Two boring heads slide along a 1,584 mm beam, and each is locked by a hooked shoe that an air cylinder pulls up against the underside of a fixed bar, 12 mm above the beam. The shoe's slot is 38 mm wide with a 20 mm throat below, its two linings are 7 mm wide, 32 mm long and 28 mm apart between centres, and when released the slot's roof sinks to 9 mm above the bar's underside. Shoes 50 mm across travel to 715 mm either side of the middle, are threaded on from the ends and pull with up to 1,410 N each at 8 bar; the beam can be tapped anywhere along the bar's centre line, wood dust settles on everything, and 300 bars are needed a year.

This is a long, plain strip that must be smooth below and flush above. Bright flat bar, 35 × 6 mm, comes with the faces it needs, so it is only sawn, drilled and countersunk. The 35 mm matches the linings' outer edges and leaves 1.5 mm each side in the slot. An 8 µm zinc coat keeps rust off the gripping face.

At 1,500 mm long it still covers a shoe at the end of its travel, which reaches 715 + 25 = 740 mm.

Fifteen M6 screws, 105 mm apart, hold it on 12 mm spacers that pass through the throat. Taking each span alone, 1,410 N × 105 mm / 4 = 37 N m, or 176 MPa in the full section between screws. By the same sum, twice the pitch would pass the steel's 235 MPa.

The released shoe clears the bar's top by 3 mm. Even a button head, 3.3 mm high, would catch, so the screws are countersunk.

The model, in FreeCAD:

```python
"""Lock bar. Runs between the rails; both lock shoes hook under it."""

import FreeCAD as App
import Part
from FreeCAD import Vector

LOCK_BAR_W, LOCK_BAR_T, LOCK_BAR_L, LOCK_BAR_PITCH, LOCK_BAR_SCREWS = 35, 6, 1500, 105, 15  # bright flat bar
LOCK_BAR_X = [LOCK_BAR_PITCH * (k - (LOCK_BAR_SCREWS - 1) / 2) for k in range(LOCK_BAR_SCREWS)]
CLEAR = {3: 3.4, 4: 4.5, 5: 5.5, 6: 6.6, 8: 9, 12: 13}
HEADS = {
    "ISO4762": {4: (7, 4, 3), 5: (8.5, 5, 4), 6: (10, 6, 5), 8: (13, 8, 6)},
    "ISO7380": {4: (7.6, 2.2, 2.5), 5: (9.5, 2.75, 3), 6: (10.5, 3.3, 4)},
    "ISO10642": {5: (11.2, 3.1, 3), 6: (13.44, 3.72, 4)},
    "ISO7045": {3: (5.6, 2.4, 3), 4: (8, 3.1, 4.4)},
    "ISO4017": {8: (13, 5.3, 0)},
}
Z = Vector(0, 0, 1)


def countersink(shape, d, points, way, depth):
    """Clearance holes for ISO 10642 screws."""
    head, high, _ = HEADS["ISO10642"][d]
    holes = [Part.makeCylinder(CLEAR[d] / 2, depth, p, way) for p in points]
    cones = [Part.makeCone(head / 2, d / 2, high, p, way) for p in points]
    return shape.cut(holes).cut(cones)


bar = Part.makeBox(LOCK_BAR_L, LOCK_BAR_W, LOCK_BAR_T, Vector(-LOCK_BAR_L / 2, -LOCK_BAR_W / 2, 0))
bar = countersink(bar, 6, [Vector(x, 0, LOCK_BAR_T) for x in LOCK_BAR_X], -Z, LOCK_BAR_T)

result = bar.removeSplitter()
Part.show(result)
```
